A below-knee prosthesis hangs from a plastic socket, and four M6 screws come up through the socket's floor to hold everything below it. Please design the piece inside the socket that those screws pull on.

Measured from the liner pin's axis, the screws stand on a 36 mm square. They pass through metal sleeves, 10 mm outside, which end flush with the bed that your part lies on. The screws reach 7.5 mm above that bed, and nothing may stick up into the liner. The bed is the bottom of a pocket in the plastic, 48.6 mm square and 7.5 mm deep, with 7 mm corners and a 2 mm radius where its walls meet the bed.

The liner's pin comes down through the middle into a 10 mm hole in the lock below. The wearer can't see it and must find the hole by feel.

The worst moment is 150 Nm, about 2.1 kN on each of two screws. Sweat gets in. We need 200 a year.

The part has to be a nut for four screws, a washer on plastic and a funnel for the pin, so one plate does all three. It is milled from 7075-T6. Left bare, that would pit in sweat beside the stainless screws, and the threads carry the wearer. So the plate is tapped, then anodised 10 µm thick and sealed, and the screws are set in threadlocker, which keeps sweat out of the threads. The film narrows the threads by at most 0.02 mm, and a standard M6 screw has at least 0.026 mm of play. The model below shows the threads as plain 6 mm holes; they are drilled 5 mm and tapped M6.

It is 48 mm square, which covers the screws with 6 mm from their centres to the sides and leaves 0.3 mm to the pocket's walls. It is 7.5 mm thick, so the screws end level with its top and use the full thickness. That leaves nothing for a screw that is over length, which may be by 0.5 mm, so the screws are first tightened dry, and any that stands proud is taken out and ground shorter before it is set in threadlocker. Ground in place, it would cost the plate its anodising beside the thread. At 2.1 kN, an M6 thread 7.5 mm long in aluminium sees about 30 MPa in shear (2,100 / (π × 6 × 7.5 × 0.5)), which leaves ample margin.

The centre hole is 10 mm, in line with the lock's, and opens at 90° to 15.5 mm at the top. A pin that arrives up to 2.7 mm off centre still slides in. The screws have 0.3 mm of play to each side in the lock, so they are tightened with a close-fitting rod through both holes, which keeps them in line. The corners have a 7 mm radius and the lower edge is rounded by 2 mm, to match the pocket and so that no sharp edge bites into the plastic bed.

The part in FreeCAD (millimetres):

```python
"""Socket anchor. The four socket screws draw it down on the socket's floor."""

import FreeCAD as App
import Part
from FreeCAD import Vector

plate_holes = (36, 36)
liner_pin_d = 10
anchor_size, anchor_z, anchor_funnel, anchor_edge = (48, 48, 7), (12, 19.5), 15.5, 2  # inside the socket


def drilled(d, depth, mouth_d):
    """What a drill and a 90 degree countersink take away below z = 0."""
    sink = (mouth_d - d) / 2
    drill = Part.makeCylinder(d / 2, depth - sink, Vector(0, 0, -depth))
    mouth = Part.makeCone(d / 2, mouth_d / 2, sink, Vector(0, 0, -sink))
    return drill.fuse(mouth)


thickness = anchor_z[1] - anchor_z[0]
width, length, corner = anchor_size
anchor = Part.makeBox(width, length, thickness, Vector(-width / 2, -length / 2, 0))
anchor = anchor.makeFillet(corner, [e for e in anchor.Edges if e.BoundBox.ZLength > thickness / 2])
anchor = anchor.makeFillet(anchor_edge, [e for e in anchor.Edges if e.CenterOfMass.z < 0.001])

for x in (-plate_holes[0] / 2, plate_holes[0] / 2):
    for y in (-plate_holes[1] / 2, plate_holes[1] / 2):
        # M6 threads, drawn plain; tapped before the plate is anodised
        anchor = anchor.cut(Part.makeCylinder(3, thickness + 2, Vector(x, y, -1)))

anchor = anchor.cut(drilled(liner_pin_d, thickness, anchor_funnel).translated(Vector(0, 0, thickness)))

result = anchor.removeSplitter()
Part.show(result)
```
